A desktop pump's case needs its back half, which closes over the motor and holds the power inlet.

Datum: the pump axis at the seam, 31 mm above the bench; x right, y up the seam. The seam leans back 10°.

Requirements:
- Meet the front shell on an outline 71 mm wide, up to 86.5 mm above the bench. The front shell has a lip 1.6 mm long, set in 1.25 mm from the outline.
- Take three screws, 2.9 x 9.5 mm with 5.5 mm heads, driven from behind along the pump axis into bosses that end at the seam at (0, 46) and (±24, -10).
- Clear the motor, 27.7 mm across, whose tags reach 32.3 mm behind the seam, and leave room for its leads.
- Go no more than 50 mm back at the height of the axis.
- Hold a power socket: M12 thread with flats 11 mm apart, flange 13.8 x 2 mm, nut behind the wall. Plugging in pushes with 15 N.
- Let spilt liquid out.
- Yearly need: 30,000.

I mould this as one deep ABS cup with 2.25 mm walls, drawn straight backward. At the axis it is 42.7 mm deep, which leaves about 8 mm between the motor's tags and the back wall for the leads.

The screws lean 10° but the mould opens level. So each screw sits in a well that widens downward towards the back: it draws straight, and a driver still reaches the screw along its own line. The wells are 6.4 mm wide at the bottom, for 5.5 mm heads. A 2 mm floor leaves 7.5 mm of screw for the boss.

A rebate round the seam takes the front shell's lip with 0.15 mm of play and leaves a 1.1 mm land outside it. The socket's flange is sunk 2 mm, flush with the back, and the hole has flats 11.2 mm apart so that the socket cannot turn when its nut is tightened. A notch at the seam, just over 3 mm wide, drains the underside.

The part in CadQuery (millimetres):

```python
"""Rear shell. Its back stands at y = 0, the front is toward -y, and z counts up from the bench; SEAM_AT is the brief's datum."""

from math import cos, radians, sin, sqrt, tan
import cadquery as cq

WIDTH = 71
HEIGHT = 86.5
BOW, BELLY = 210, 21  # radius of the sides, and the height at which they are widest
TOP_R, LOW_R, BACK_R = 8.5, 10, 1.5
GAP = 0.5
TILT = 10
AXIS_Y, AXIS_Z = -42.7, 31  # where the pump's axis meets the seam
WALL, TAPER = 2.25, 0.6  # each shell narrows by TAPER from the seam
CORNER_R = 1.2  # inside, where the sides meet the back
LAND = 1.1
LIP = 1.6
SHUT_OFF = 3
DRAIN_W, DRAIN_L = 3, 4  # the case drains at its lowest point
CASE_SCREWS = [(0, 46), (-24, -10), (24, -10)]
SINK_W, SINK_WALL, SINK_FLOOR = 6.4, 1.6, 2  # the case's screws are sunk in wells of the back
SOCKET_Z, SOCKET_SINK, SOCKET_SEAT = 51, 2, 16
CLEAR_D = 3.2
SOCKET_D = 12
SOCKET_FLATS = 11
LEAN, RISE = cos(radians(TILT)), sin(radians(TILT))
SEAM_AT = cq.Location((0, AXIS_Y, AXIS_Z), (90 - TILT, 0, 0))
SOCKET_AT = cq.Location((0, -SOCKET_SINK, SOCKET_Z), (-90, 0, 0))


def outline(inset, level=None, low=GAP):
    """The case's outline, drawn in by inset: upright at the back, or leaning at a level."""
    foot, lean = (0, 1) if level is None else (AXIS_Z + level * RISE, LEAN)
    right = [(WIDTH / 2 - BOW + sqrt((BOW - inset) ** 2 - (z - BELLY) ** 2), (z - foot) / lean) for z in (low + inset, HEIGHT / 2, HEIGHT - inset)]
    left = [(-x, y) for x, y in right]
    sketch = (
        cq.Sketch()
        .arc(*right)
        .segment(right[2], left[2])
        .arc(*reversed(left))
        .segment(left[0], right[0])
        .assemble()
        .vertices(">Y")
        .fillet(TOP_R - inset)
        .reset()
        .vertices("<Y")
        .fillet(LOW_R - inset)
    )
    return sketch.moved(cq.Location((0, 0, level or 0)))


def drafted(d, height, angle):
    """A round feature that stands on z = 0, and narrows upward by angle."""
    return cq.Solid.makeCone(d / 2, d / 2 - height * tan(radians(angle)), height)


def rear_body(inset):
    back = outline(inset + TAPER).moved(cq.Location((0, -inset, 0), (90, 0, 0)))
    return cq.Workplane().placeSketch(back, outline(inset, 0).moved(SEAM_AT)).loft()


def screw_well(x, y, grow, level):
    """A well that draws straight back, and still lets a driver reach the leaning screw."""
    floor = SEAM_AT * cq.Location((x, y, level))
    _, floor_y, floor_z = floor.toTuple()[0]
    drop = -floor_y * tan(radians(TILT))
    mouth = cq.Location((x, 0, floor_z - drop / 2), (90, 0, 0))
    width = SINK_W + 2 * grow
    start = cq.Sketch().slot(0.2, width, 90).moved(floor)
    end = cq.Sketch().slot(drop, width + 2 * TAPER, 90).moved(mouth)
    return cq.Workplane().placeSketch(start, end).loft()


def case_drain():
    front = (AXIS_Z - GAP) * RISE / LEAN - AXIS_Y + 0.5
    return (
        cq.Workplane("ZX", origin=(0, -front, GAP + WALL / 2))
        .rect(2 * WALL, DRAIN_W + 0.5)
        .extrude(DRAIN_L + 0.5, taper=SHUT_OFF)
    )


room = rear_body(WALL).faces(">Y").edges().fillet(CORNER_R)
rebate = (
    cq.Workplane()
    .placeSketch(outline(LAND + 0.05, -LIP - 0.2).moved(SEAM_AT), outline(LAND, 0).moved(SEAM_AT))
    .loft()
)
shell = rear_body(0).faces(">Y").edges().fillet(BACK_R)
shell = shell.cut(room).cut(rebate).cut(case_drain())

for x, y in CASE_SCREWS:
    shell = shell.union(screw_well(x, y, SINK_WALL, 0)).cut(screw_well(x, y, 0, -SINK_FLOOR))
    middle = (SEAM_AT * cq.Location((x, y, -SINK_FLOOR / 2))).toTuple()[0]
    shell = shell.cut(cq.Workplane("XZ", origin=middle).circle(CLEAR_D / 2 + 0.15).extrude(SINK_FLOOR, both=True))

boss = drafted(SOCKET_SEAT + 3.6, WALL + SOCKET_SINK / 2, -5).moved(SOCKET_AT * cq.Location((0, 0, -WALL)))
seat = drafted(SOCKET_SEAT, SOCKET_SINK, -5).moved(SOCKET_AT)
socket_plane = cq.Workplane("XZ", origin=(0, -SOCKET_SINK, SOCKET_Z))
socket = (
    socket_plane.circle(SOCKET_D / 2 + 0.1)
    .extrude(WALL)
    .intersect(
        cq.Workplane("XZ", origin=(0, -SOCKET_SINK, SOCKET_Z))
        .rect(2 * SOCKET_D, SOCKET_FLATS + 0.2)
        .extrude(WALL)
    )
)
shell = shell.union(cq.Workplane(obj=boss)).cut(cq.Workplane(obj=seat)).cut(socket)

result = shell
```
